Two rocking arms, one on each side of a small indoor vehicle, need pivots on one line under its 6 mm steel floor plate, which reaches 119 mm to each side of the middle. Each arm is 26 mm wide, centred 135 mm from the middle, and swings 4.4° each way on plain bushes of 16 mm bore whose 1 mm flanges stand on both its faces; the pivot axis lies 10 mm below the plate. A laden wheel pushes up with 232 N at 204 mm from the middle, and a castor with 69 N at 88 mm. Both arms must stay square to the vehicle so that it tracks straight, and nothing may hang more than 30 mm below the plate. Yearly need: 800.

One bar across the vehicle puts both pivots on one line, which two separate stubs would only do by adjustment. A 20 mm square section lies flat against the plate and sets the axis 10 mm below it without packing.

The ends are turned to journals of 15.94 mm, a running fit in the bushes. The load peaks at the shoulder, 120.9 mm out: 232 x 83 - 69 x 33 = 17 N m, or 43 MPa in the journal. C45 leaves ample room for shocks. Beyond each arm a groove takes a retaining clip, with 0.1 mm of play at each flange.

Four M6 threads, at 45 and 80 mm on each side, hold the bar up to the plate. Screws alone would let it shift in their clearance, so two 4 mm dowels, 62 mm out, set its direction and with it the wheels' toe. Bright square stock needs no milling. It is zinc plated with the fits masked.

The model, in CadQuery:

```python
"""Pivot bar. A square bar along z with a journal at each end; its face toward +x lies against the floor plate."""

import cadquery as cq

SIDES = (-1, 1)
ARM_X = 135
ARM_W = 26
BAR = 20
PIVOT_D = 16
BUSH_FLANGE = (24, 1)
BAR_SCREW_X, BAR_DOWEL_X, DOWEL = (45, 80), 62, (4, 12)  # ISO 2338; the dowels set the wheels' toe

BAR_SCREWS = [(0, s * x) for s in SIDES for x in BAR_SCREW_X]
BAR_DOWELS = [(0, s * BAR_DOWEL_X) for s in SIDES]
PIN_CLIP = (12, 1.3, 23)  # DIN 6799: groove, thickness, outside
PIN_R, BAR_SHOULDER = PIVOT_D / 2 - 0.03, ARM_X - ARM_W / 2 - BUSH_FLANGE[1] - 0.1
PIN_GROOVE, PIN_GROOVE_W = ARM_X + ARM_W / 2 + BUSH_FLANGE[1] + 0.1, PIN_CLIP[1] + 0.1
BAR_END = PIN_GROOVE + PIN_GROOVE_W + 2.5

groove_end = PIN_GROOVE + PIN_GROOVE_W
journal = (
    cq.Workplane("XZ")
    .polyline([
        (0, BAR_SHOULDER),
        (PIN_R, BAR_SHOULDER),
        (PIN_R, PIN_GROOVE),
        (PIN_CLIP[0] / 2, PIN_GROOVE),
        (PIN_CLIP[0] / 2, groove_end),
        (PIN_R, groove_end),
        (PIN_R, BAR_END - 1),
        (PIN_R - 1, BAR_END),
        (0, BAR_END),
    ])
    .close()
    .revolve(360, (0, 0), (0, 1))
)

screw_holes = cq.Workplane("YZ").pushPoints(BAR_SCREWS).circle(6 / 2).extrude(BAR, both=True)
dowel_holes = cq.Workplane("YZ").pushPoints(BAR_DOWELS).circle(DOWEL[0] / 2).extrude(BAR, both=True)  # H7

result = (
    cq.Workplane("XY")
    .box(BAR, BAR, 2 * BAR_SHOULDER)
    .union(journal)
    .union(journal.mirror("XY"))
    .cut(screw_holes)
    .cut(dowel_holes)
)
```
